A small vacuum cross hangs from its pump by this one flange, which must connect a CF63 pump port to a much narrower tube. Measured from the sealing face, the tube's square end lies 8.5 mm back; its bore is 38.4 mm and its outside is turned to 41.9 mm for 8.5 mm of length. The pump side follows ISO 3669: 114 mm outside, 17.5 mm thick, eight 8.4 mm holes on 92.2 mm, set evenly either side of the vertical. The 2 mm copper gasket, 82.35 mm outside, sits in an 82.5 mm recess and is bitten at 77.2 mm diameter by an edge 0.65 mm under the face. Sealing takes 85 kN, and the tube brings 25.5 Nm of bending. The joint sees ultra-high vacuum and 450 °C bakes, and helium must reach the gasket's rim with the faces shut. The yearly need is 50.

Since the tube stays narrow, no cone is needed: a floor with one 0.5 mm step runs from the knife edge to a 42 mm mouth, which narrows at 45 degrees to the tube's 38.4 mm bore.

The narrowing leaves a lip with a 1.5 mm land over the tube's end. It is fused to the tube from the vacuum side, so the crevice behind vents to air. A 42 mm counterbore from the back gives the tube 0.1 mm of play and a shoulder to stop on.

I use 316LN because the edge must keep its shape under 85 kN and through bakes. Each blank is forged from electroslag-remelted steel, not cut from bar: a bar's inclusions run along its axis and can leak from vacuum to air, most easily at the lip, where the wall is only about 3 mm. The disc is turned, then drilled and grooved on a mill.

The outer flank slopes at 20 degrees and flattens to 5 degrees over the last 1 mm, where a small boring tool can finish the corner below the gasket. Two leak-check grooves lie between bolt holes. At 0.5 mm deep they stay above the knife tip.

CAD program (CadQuery, mm):

```python
"""Reducing flange."""

from math import radians, tan
import cadquery as cq

TUBE_D = 42.4  # cold drawn, EN ISO 1127 D4/T4
TUBE_WALL = 2
TUBE_BORE = TUBE_D - 2 * TUBE_WALL


class CF63:
    d = 114
    thick = 17.5
    holes = 8
    hole_d = 8.4
    bolt_circle = 92.2
    recess_d = 82.5
    knife_d = 77.2
    mouth_d = 42
    shoulder = 8.5  # face to the tube's end, under the weld
    seat_d = 42  # counterbore for the spigot


KNIFE_DEPTH = 0.65
FLOOR_DEPTH = 1.2
OUTER_FLANK = 20  # degrees from the face
INNER_FLANK = 30  # degrees from the axis
ROOT_W, ROOT_SLOPE = 1, 5  # the flank flattens at the recess wall, deeper than the gasket goes
STEP_D, STEP = 69, 0.5  # sunk middle of the CF63 floor
LIP = 1.5  # land of the weld lip, and the least depth of its weld
SEAT_CHAMFER = 0.75  # clears the spigot's run-out
RIM_CHAMFER = 0.4
EDGE_BREAK = 0.25
RIM_GROOVE_R, RIM_GROOVE_DEPTH = 0.75, 0.3
LEAK_GROOVE_R, LEAK_GROOVE_DEPTH = 1.5, 0.5


def flank_point(cf, d):
    """Radius and height of the knife's outer flank at diameter d."""
    return d / 2, -KNIFE_DEPTH - (d - cf.knife_d) / 2 * tan(radians(OUTER_FLANK))


def recess_mouth(cf):
    """Half section of the chamfer that leads the gasket into its recess."""
    wall = cf.recess_d / 2
    return [(wall + EDGE_BREAK, 0), (wall, -EDGE_BREAK)]


def recess_root(cf):
    """Half section from the foot of the recess wall to the foot of the outer flank."""
    r, z = flank_point(cf, cf.recess_d - 2 * ROOT_W)
    return [(r + ROOT_W, z - ROOT_W * tan(radians(ROOT_SLOPE))), (r, z)]


def throat(cf):
    """Half section from the knife's tip over floor and mouth to the back of the weld lip."""
    tip, mouth, bore = cf.knife_d / 2, cf.mouth_d / 2, TUBE_BORE / 2
    floor, lip = -FLOOR_DEPTH, LIP - cf.shoulder
    sunk = floor - STEP
    return [
        (tip, -KNIFE_DEPTH),
        (tip - (FLOOR_DEPTH - KNIFE_DEPTH) * tan(radians(INNER_FLANK)), floor),
        (STEP_D / 2, floor),
        (STEP_D / 2 - STEP, sunk),
        (mouth + EDGE_BREAK, sunk),
        (mouth, sunk - EDGE_BREAK),
        (mouth, lip + mouth - bore),
        (bore, lip),
        (bore, -cf.shoulder),
    ]


def tube_seat(cf, back, lead):
    """Half section of the counterbore, from the shoulder over its lead-in to the back face."""
    seat = cf.seat_d / 2
    return [(seat, -cf.shoulder), (seat, lead - back), (seat + lead, -back)]


def flange_disc(cf):
    """Disc with rim groove, bolt holes and leak-check grooves; its face is z = 0."""
    # The holes straddle the leak-check grooves, which lie along x.
    disc = (
        cq.Workplane("XY")
        .circle(cf.d / 2)
        .polarArray(cf.bolt_circle / 2, 180 / cf.holes, 360, cf.holes)
        .circle(cf.hole_d / 2)
        .extrude(-cf.thick)
        .edges("%CIRCLE").edges(cq.selectors.RadiusNthSelector(-1)).chamfer(RIM_CHAMFER)
        .edges("%CIRCLE").edges(cq.selectors.RadiusNthSelector(0)).chamfer(EDGE_BREAK)
    )
    rim_groove = (
        cq.Workplane("XZ")
        .moveTo(cf.d / 2 + RIM_GROOVE_R - RIM_GROOVE_DEPTH, -cf.thick / 2)
        .circle(RIM_GROOVE_R)
        .revolve(360, (0, 0, 0), (0, 1, 0))
    )
    leak_groove = (
        cq.Workplane("YZ")
        .moveTo(0, LEAK_GROOVE_R - LEAK_GROOVE_DEPTH)
        .circle(LEAK_GROOVE_R)
        .extrude(cf.d / 2, both=True)
    )
    return disc.cut(rim_groove).cut(leak_groove)


cf = CF63

opening = (
    cq.Workplane("XZ")
    .polyline([(0, 0), *recess_mouth(cf), *recess_root(cf), *throat(cf),
               *tube_seat(cf, cf.thick, SEAT_CHAMFER), (0, -cf.thick)])
    .close()
    .revolve(360, (0, 0, 0), (0, 1, 0))
)

result = flange_disc(cf).cut(opening)
```
